- Job: stiffen the lug that holds the rear pin of a deck-lift actuator on a tracked mower.
- Datum: the corner where the side plate's inner face meets the sill's top face, at the pin's fore-and-aft position.
- The pin axis runs across the machine, 37 mm above the sill.
- The lug is a 4 mm plate parallel to the side plate, with its near face 32 mm away. It is folded up from the sill with a 4 mm inner radius. It ends 20 mm behind the pin and 47 mm above the sill, with its top rear corner rounded to 2 mm.
- The actuator's eye and a spacer take up the space between lug and plate to 9 mm behind the pin.
- The side plate is solid from 11 to 44 mm behind the pin.
- Load: the actuator pushes rearward with 1,500 N; the lug takes 920 N.
- Wet, dirty surroundings. All neighbours are weldable steel.
- 1,000 a year.

The lug stands on a narrow folded strip, 20 × 4 mm. Alone, 920 N at pin height would twist that strip with about 36 N m, or 35,700 / (0.291 × 20 × 4²) = 383 N/mm² in shear, well past yield for mild steel.

The eye blocks any rib that runs fore and aft, so I close the corner behind it with a plate that stands across, from side plate to lug. It is 32 mm wide and 45 mm high, and stops where the lug's rounded corner begins. It is welded to side plate, sill and lug. Bending between side plate and lug with both ends held, and without help from its foot, it sees 920 × 16 / 120 mm³ = 123 N/mm² at 4 mm thickness.

One lower corner is cut off by 4 × 4 mm to clear the fold's radius. The other edges sit flush for fillet welds. It is a flat laser-cut piece of S235, tumbled to take off the burr and coated with the welded frame.

The part in FreeCAD (millimetres):

```python
"""Lug web. Closes the corner between a sill's lug and the side plate.
x = 0 is the middle of its thickness, 18 mm behind the pin; y runs from the side plate's inner face to the lug, and z up from the sill's top."""

import FreeCAD as App
import Part
from FreeCAD import Vector

PLATE = 4
BODY_Y = 290  # outer face of a side plate
INNER_Y = BODY_Y - PLATE
SILL_Z = 306
ACTUATOR_PIN = (-70, 343)
SILL_LUG_Y = 250
SILL_LUG_R = 10


reach, high = INNER_Y - SILL_LUG_Y - PLATE, ACTUATOR_PIN[1] + SILL_LUG_R - 2 - SILL_Z
corners = [(0, 0), (reach - PLATE, 0), (reach, PLATE), (reach, high), (0, high)]
profile = Part.makePolygon([Vector(-PLATE / 2, y, z) for y, z in corners + corners[:1]])
web = Part.Face(profile).extrude(Vector(PLATE, 0, 0))

result = web
Part.show(result)
```
